The fitter sets a gate's shut position by moving a limit switch along the ram's tube. You are designing the carriage for that switch. Datum: the switch's middle on the ram's axis, x forward, z up.

The switch is 20 x 6.4 x 10 mm with its underside at z = 20.5 and its plunger below. It has two cross holes, 2.35 mm, at x = ±4.75, z = 27.6. A cam pushes the plunger up by 2 mm, and it must trip at 0.95 mm in spite of all play. The tube's channel is 11 mm wide from z = 21.5 to 26, wider above, with its roof at z = 38; a 7.4 mm slot in the floor lets the switch through. An M4 x 0.7 adjusting screw runs lengthwise at z = 33 and moves the carriage over 60 mm. A fixed stop meets its front at x = 14.5. The switch's 3 mm cord leaves to the rear and gets pulled.

No grease, some condensation, -15 to +50 °C; 20,000 a year.

Lost lift is the danger: whatever the switch and carriage rise before they stop is taken from the cam's 2 mm. The switch's holes have 0.35 mm of play on 2 mm pins, so I don't let the pins take the lift. The pocket narrows from 6.65 to 4.75 mm above the switch, and the two ledges bear on its top. The carriage itself stands only 0.1 mm under the tube's roof.

It is moulded in acetal, 29 mm long and 10.4 mm wide, which slides in aluminium without grease. The narrow part of the pocket also gives the adjusting screw its way over the switch. The screw's thread is tapped in both end walls, about 4.2 mm each, so the carriage can't tip on it.

Two pins pressed into 1.95 mm holes stop the switch dropping out. A slot in the rear wall, 2.9 mm narrowing to 2.7, pinches the cord, so a pull doesn't reach the switch.

The model, in CadQuery:

```python
"""Slider."""

from math import radians, tan
import cadquery as cq

DRAFT = tan(radians(0.6))
CHANNEL_FLOOR = 21.5
CHANNEL_W = 11
ROOF = 38
ADJUST_Z = 33
SWITCH = (20, 6.4, 10)
SWITCH_Z = 20.5
SWITCH_PINS = 9.5
SLIDER_L = 29
SLIDER_PIN = 2
CORD_D = 3
SLIDER_SLOT, ROOF_PLAY = 4.6, 0.1  # the cam lifts the switch against two ledges beside this slot, and the slider against the tube's roof


def between(z0, size0, z1, size1, u=0):
    """A loft between two rectangles, centred on x = u."""
    return (
        cq.Workplane("XY", origin=(u, 0, z0))
        .rect(*size0)
        .workplane(offset=z1 - z0)
        .rect(*size1)
        .loft()
    )


def oblong(w, h, r):
    return cq.Sketch().rect(w, h).vertices().fillet(r)


SWITCH_HOLES = [(side * SWITCH_PINS / 2, SWITCH_Z + SWITCH[2] - 2.9) for side in (1, -1)]
SLIDER_BOTTOM, SLIDER_TOP, SLIDER_W = CHANNEL_FLOOR + 0.3, ROOF - ROOF_PLAY, CHANNEL_W - 0.6
SLIDER_LEAN = 2 * (SLIDER_TOP - SLIDER_BOTTOM) * DRAFT


def switch_pocket():
    """Room for the switch, a narrower one above it for the adjuster, and a slot that pinches its cord."""
    seat = SWITCH_Z + SWITCH[2]

    def size(width, z):
        lean = 2 * (SLIDER_TOP - z) * DRAFT
        return SWITCH[0] + 0.2 + lean, width + lean

    width = SWITCH[1] + 0.1
    room = between(SLIDER_BOTTOM, size(width, SLIDER_BOTTOM), seat, size(width, seat))
    slot = between(seat, size(SLIDER_SLOT, seat), SLIDER_TOP, size(SLIDER_SLOT, SLIDER_TOP))
    cord = between(
        SLIDER_BOTTOM, (8, CORD_D - 0.1), SLIDER_BOTTOM + 5, (7.4, CORD_D - 0.3), u=2 - SLIDER_L / 2
    )
    return room.union(slot).union(cord)


def slider_moulding():
    bottom = oblong(SLIDER_L, SLIDER_W, 0.8)
    top = oblong(SLIDER_L - SLIDER_LEAN, SLIDER_W - SLIDER_LEAN, 0.8)
    return (
        cq.Workplane("XY", origin=(0, 0, SLIDER_BOTTOM))
        .placeSketch(bottom, top.moved(cq.Location(cq.Vector(0, 0, SLIDER_TOP - SLIDER_BOTTOM))))
        .loft()
        .cut(switch_pocket())
    )


adjuster_hole = cq.Workplane("YZ", origin=(0, 0, ADJUST_Z)).circle(2).extrude(SLIDER_L / 2, both=True)
pin_holes = (
    cq.Workplane("XZ")
    .pushPoints(SWITCH_HOLES)
    .circle((SLIDER_PIN - 0.05) / 2)
    .extrude(CHANNEL_W / 2, both=True)
)

result = slider_moulding().cut(adjuster_hole).cut(pin_holes)
```
